- Swings in the fork of a welding robot's forearm and carries the torch drive.
- Datum: where the bending axis crosses the torch axis.
- Fork: inner faces 60 mm to either side, ends rounded to 57 mm about the bending axis. The body bends 105° up and 130° down.
- Right: a reducer's output, face at 46 mm, with a 48 mm spigot and six M4 threads on a 60 mm circle, 45, 90 and 135° to either side of the torch axis. Peak 56 N m.
- Left: a bearing stub, face at 58 mm, with a 32 mm spigot and four M3 screws on a 40 mm circle; mitre gears inboard of it.
- Front: a reducer, seat at 114 mm, pilot 92 mm and 26 mm deep, twelve M4 screws on a 101 mm circle. Behind it a gear room to 75 mm.
- A gear shaft parallel to the torch axis, 33 mm to the left, in two 12 × 24 × 6 bearings between 18 and 75 mm.
- A fixed tube of 34 mm on the torch axis, its 39 mm flange let in at 75 mm; an 18 mm cable bends freely behind it.
- Two M3 screws with 9 mm washers hold the tube, and two more the gear shaft's bearings.
- Grease inside, spatter outside. 300 a year.

The cable needs the middle open, so the body is a round housing in front with two separate arms: a flat plate on the right and a hollow boss on the left. Milling that from solid would waste most of a block. It is sand cast in A356-T6, light because it hangs at the end of the arm.

The housing is 112 mm across, which keeps it 4 mm inside the fork's faces and leaves a 10 mm wall round the 92 mm bore for the M4 threads. A rib along its left side comes closer: it passes the fork's face by 3.5 mm, and stands out to 59 mm only from 70 mm forward, beyond the fork's rounded end. The bore goes 39 mm deep, so reducer and gears share one room.

The right plate is 12.5 mm thick, and 10 mm under the screw heads. At 56 N m each of its six screws carries only 56 / 0.03 / 6 = 310 N. The left boss has a 32 mm bore for the stub and mitre gears, and meets the gear shaft's bore at right angles.

Seats and bores are machined. Two M8 × 1 ports let grease into the two gear rooms.

CAD program (CadQuery, mm):

```python
"""Wrist body."""

import math
import cadquery as cq

DOWN, RIGHT, LEFT, BACK, FRONT = (0, 0, -1), (0, 1, 0), (0, -1, 0), (1, 0, 0), (-1, 0, 0)
STOCK = 2.5
DRAFT = 1.2
LEAD_IN = 0.5
BEARING_SLIDE = 0.01
PITCH = {3: 0.5, 4: 0.7}
CLEAR = {4: 4.5}
PORT, PORT_PITCH, PORT_THREAD = 8, 1, 10  # grease ports, M8 x 1
NOTCH, NOTCH_DEPTH = 3, 8  # notches that face a zero mark, and take a 3 mm mastering pin


def facing(origin, way):
    """A plane whose normal points the given way."""
    return cq.Plane(origin, RIGHT if way[0] else BACK, way)


def polar(radius, angle):
    return radius * math.cos(math.radians(angle)), radius * math.sin(math.radians(angle))


def ring(pcd, angles):
    return [polar(pcd / 2, a) for a in angles]


def spaced(count, first=0):
    return [first + 360 * k / count for k in range(count)]


def stepped(place, *steps):
    """A round core or boss through (diameter, z) steps."""
    half = cq.Plane(place.origin, place.xDir, place.xDir.cross(place.zDir))
    profile = [(0, steps[0][1]), *[(d / 2, z) for d, z in steps], (0, steps[-1][1])]
    return cq.Workplane(half).polyline(profile).close().revolve(360, (0, 0, 0), (0, 1, 0))


def seat(place, d, depth):
    """A bored seat below place, with a lead-in."""
    return stepped(place, (d, -depth), (d, -LEAD_IN), (d + 2 * LEAD_IN, 0))


def holes(place, d, z0, z1, points=((0, 0),)):
    return cq.Workplane(place).workplane(offset=z0).pushPoints(list(points)).circle(d / 2).extrude(z1 - z0)


def tap(place, size, depth, points=((0, 0),)):
    """Tapped holes below place, drilled two pitches deeper than the thread."""
    pitch = PITCH[size]
    thread = holes(place, size, -depth, 0.3, points)
    return thread.union(holes(place, size - pitch, -depth - 2 * pitch, 0, points))


def port(place, length):
    """A drilled and tapped grease port below place."""
    core = PORT - PORT_PITCH
    return stepped(place, (core, -length), (core, -PORT_THREAD), (PORT, -PORT_THREAD), (PORT, 1))


J5_SPIGOT, J6_PILOT = 48, 92
HOUSING_D, HOUSING_BACK, HOUSING_FRONT, GEAR_FLOOR = 112, -66, -114, -75
LAY_Y = -33
MITRE_BACK = 18
MITRE_ROOM = 32
WRIST_RIGHT, WRIST_LEFT, WRIST_BORE, DISC_INNER = 46, -58, 34, 36
LAY_BORE = 24 + BEARING_SLIDE
J6_AT, LAY_AT = facing((HOUSING_FRONT, 0, 0), FRONT), facing((0, LAY_Y, 0), FRONT)
TRUNNION_AT, DISC_AT = facing((0, WRIST_LEFT, 0), LEFT), facing((0, WRIST_RIGHT, 0), RIGHT)
J5_SCREWS_AT = facing((0, WRIST_RIGHT, 0), LEFT)
J5_OUTPUT_SCREWS = ring(60, (45, 90, 135, -45, -90, -135))
GEAR_FLOOR_AT, J6_SLEEVE_FLANGE = facing((GEAR_FLOOR, 0, 0), FRONT), 39
KEEPER_SCREWS = [(LAY_Y, -15), (LAY_Y, 15), (0, -23), (0, 23)]
J6_MARK_TURN = 100
BLANK_Y, BLANK_Z = polar(HOUSING_D / 2 - 0.1, 120)
HOUSING_BLANK_AT = cq.Plane((-107, BLANK_Y, BLANK_Z), BACK, (0, BLANK_Y, BLANK_Z))  # a thread for a dial gauge's holder
DISC_FACE = 140
GEAR_PORTS_AT, GEAR_PORT = [facing((23.6, -40, 0), BACK), facing((-82, 0, 0.2 - HOUSING_D / 2), DOWN)], 13  # to the mitre gears and the spur gears

# the arm: a drafted plan, trimmed to its side view
inner, outer = DISC_INNER - STOCK, WRIST_RIGHT + STOCK + 1
plan = (
    cq.Sketch()
    .polygon([(50, inner), (50, outer), (-80, outer), (-80, 26), (-48, inner), (50, inner)])
    .vertices(cq.selectors.NearestToPointSelector((-48, inner, 0)))
    .fillet(30)
)
tangent_x, tangent_z = polar(42, math.degrees(math.atan2(24, -78) - math.acos(42 / math.hypot(78, 24))))
side = (
    cq.Workplane("XZ")
    .moveTo(tangent_x, tangent_z)
    .lineTo(-78, 24)
    .lineTo(-78, -24)
    .lineTo(tangent_x, -tangent_z)
    .threePointArc((42, 0), (tangent_x, tangent_z))
    .close()
    .extrude(-60)
)
arm = cq.Workplane("XY").placeSketch(plan).extrude(50, taper=DRAFT).mirror("XY", union=True).intersect(side)

housing = stepped(
    facing((0, 0, 0), BACK),
    (HOUSING_D, HOUSING_FRONT), (HOUSING_D, HOUSING_BACK - 8), (HOUSING_D - 6, HOUSING_BACK - 4), (20, HOUSING_BACK + 2),
)
trunnion = stepped(TRUNNION_AT, (16, -43), (42, -40), (48, -36), (48, 0))
# a rib, slimmer where it sweeps past the fork's unmachined left face, to pass it by 3.5
rib = stepped(facing((0, -45, 0), FRONT), (14, 42), (23, 50), (23, 66), (28, 70), (28, -HOUSING_FRONT))

wrist = (
    arm.union(housing)
    .union(trunnion)
    .union(holes(LAY_AT, 33, 0, -HOUSING_BACK + 8))
    .union(rib)
)

wrist = (
    wrist.cut(seat(J6_AT, J6_PILOT, GEAR_FLOOR - HOUSING_FRONT))
    .cut(holes(J6_AT, WRIST_BORE, -52, 0))
    .cut(holes(GEAR_FLOOR_AT, J6_SLEEVE_FLANGE + 0.3, -2, 0))
    .cut(holes(LAY_AT, 22, 8, -GEAR_FLOOR))
    .cut(holes(LAY_AT, LAY_BORE, MITRE_BACK, -GEAR_FLOOR))
    .cut(seat(TRUNNION_AT, MITRE_ROOM, 38))
    .cut(holes(DISC_AT, DISC_FACE, 0, 12))
    .cut(seat(DISC_AT, J5_SPIGOT, 3))
    .cut(holes(J5_SCREWS_AT, CLEAR[4], -0.5, WRIST_RIGHT - DISC_INNER + 0.5, J5_OUTPUT_SCREWS))
    .cut(holes(J5_SCREWS_AT, 8, WRIST_RIGHT - DISC_INNER, WRIST_RIGHT - DISC_INNER + 6, J5_OUTPUT_SCREWS))
    .cut(holes(J6_AT, NOTCH, -NOTCH_DEPTH, 0, [polar(HOUSING_D / 2, -J6_MARK_TURN)]))
)
for place in GEAR_PORTS_AT:
    wrist = wrist.cut(port(place, GEAR_PORT))

wrist = (
    wrist.cut(tap(J6_AT, 4, 9.5, ring(101, spaced(12, 15))))
    .cut(tap(GEAR_FLOOR_AT, 3, 6, KEEPER_SCREWS))
    .cut(tap(TRUNNION_AT, 3, 7, ring(40, spaced(4, 45))))
    .cut(tap(HOUSING_BLANK_AT, 4, 5.75))
)

result = wrist
```
